Two lids form the load deck of a carrier that works in rain. Each closes a hatch in the hull, and this part seals one of them.

- Datum: the hatch's centre, x across, y along.
- Hatch: 670 x 468 mm in a flat steel deck.
- The lid's underside has a flat frame 30 mm wide, 724 x 534 mm outside.
- Eight spacers, 18 mm across, come down through the joint at x = ±347 and y = ±150 and ±200 mm. They seat on the deck and fix the gap at 4 mm.
- There are no screws along the two ends. The lid's frame spans 694 mm there between the rows of screws.
- The lids are opened often for service, so the seal must recover.
- Payload goes through the spacers, not through this part.
- 120 a year.

The gap is fixed, so the foam's thickness sets how hard it seals. Soft closed-cell foam 6 mm thick is squeezed to 4 mm, by one third, and springs back when the lid comes off.

The outside follows the lid's frame, 724 x 534 mm. Along the sides the strip is 28 mm wide, because it has to surround the spacers. Their holes are 19 mm, half a millimetre clear all round, with 3.5 mm of foam left on the hatch side and 5.5 mm outside.

Along the ends the strip is only 10 mm wide. The frame has nothing to hold it down there for 694 mm, and a wide strip would push it up in the middle and open the joint. A narrow one needs about a third of the force.

The ring is cut in one piece by laser, so it has no joints to leak.

The model, in CadQuery:

```python
"""Lid gasket."""

import cadquery as cq

HATCH_R = 15
LID_SCREW_X, LID_SCREW_Y = 347, (-200, -150, 150, 200)
RAIL_W = 30
RAIL_L = 534
LID_GASKET_T = 6
LID_GASKET_END = 10
LID_GASKET_INSIDE = 668
SPACER_D = 18
RIB_L = 2 * LID_SCREW_X - RAIL_W
LID_SCREWS = [(way * LID_SCREW_X, y) for way in (-1, 1) for y in LID_SCREW_Y]


opening = (
    cq.Workplane("XY")
    .rect(LID_GASKET_INSIDE, RAIL_L - 2 * LID_GASKET_END)
    .extrude(LID_GASKET_T)
    .edges("|Z")
    .fillet(HATCH_R)
)

gasket = (
    cq.Workplane("XY")
    .rect(RIB_L + 2 * RAIL_W, RAIL_L)
    .extrude(LID_GASKET_T)
    .edges("|Z")
    .fillet(LID_GASKET_T)
    .cut(opening)
    .faces(">Z")
    .workplane(origin=(0, 0, 0))
    .pushPoints(LID_SCREWS)
    .hole(SPACER_D + 1)
)

result = gasket
```
